Four lead screws in a small dispensing robot are each driven straight from a stepper motor, and this part joins the two shafts. Both are 5 mm in diameter with a flat 2 mm from the axis. Their ends stand 1 mm apart, and each offers 8.5 mm of flatted length. It must pass 0.65 N m in both directions without play and forgive a small angle between the shafts. The screw's thrust is taken elsewhere. The tightest place is a 22 mm bore with 24 mm of length. On one axis the motor side can be tightened only through a 4 mm hole, 5.5 mm back from the end of the motor's shaft. The same part serves all four places, so 80 are needed a year.

Play here would show up as lost motion at the needle, so the part is one solid piece without a loose insert. It is turned from 7075 and reamed in the same chucking, which keeps the bore true to the outside.

It is 14 mm across and 18 mm long: two grips of 8.5 mm and the gap of 1 mm. Two pairs of 0.6 mm slits, at 8 and 10 mm along, are crossed at 90 degrees and work as a gimbal. Each pair leaves two bridges 2 mm wide and 4.5 mm deep. At 0.65 N m a bridge carries about 68 N, or 8 MPa in shear.

An M3 set screw sits 3 mm from each end and bears on the shaft's flat. That is also 5.5 mm back from the shaft's end, in line with the access hole.

The model, in build123d:

```python
"""Coupling. Two crossed pairs of slits make a gimbal. Along z from the motor's end."""

from build123d import *

LEAD_IN = 0.5
JOURNAL = 5
COUPLING_D = 14
COUPLING_L = 18
COUPLING_SCREW = 3
COUPLING_SLIT, COUPLING_SLITS, COUPLING_BRIDGE = 0.6, (8, 10), 2
BACK = (0, 1, 0)
ON, UNDER = (Align.CENTER, Align.CENTER, Align.MIN), (Align.CENTER, Align.CENTER, Align.MAX)


def facing(way, *points):
    """Places on a face whose outward normal is way."""
    return [Plane(origin=p, z_dir=way).location for p in points]


def drill(places, d, depth):
    with Locations(*places):
        Cylinder(d / 2, depth, align=UNDER, mode=Mode.SUBTRACT)


COUPLING_SCREWS = facing(BACK, *[(0, COUPLING_D / 2, at) for at in (COUPLING_SCREW, COUPLING_L - COUPLING_SCREW)])

with BuildPart() as coupling:
    Cylinder(COUPLING_D / 2, COUPLING_L, align=ON)
    chamfer(coupling.edges().filter_by(GeomType.CIRCLE), LEAD_IN)
    drill([Pos(0, 0, COUPLING_L)], JOURNAL, COUPLING_L)
    for z, turn in zip(COUPLING_SLITS, (0, 90)):
        with Locations(*[Rot(0, 0, turn + half) * Pos(COUPLING_BRIDGE / 2, 0, z) for half in (0, 180)]):
            Box(COUPLING_D, COUPLING_D, COUPLING_SLIT, align=(Align.MIN, Align.CENTER, Align.CENTER), mode=Mode.SUBTRACT)
    drill(COUPLING_SCREWS, 3, COUPLING_D / 2)  # M3

result = coupling.part
```
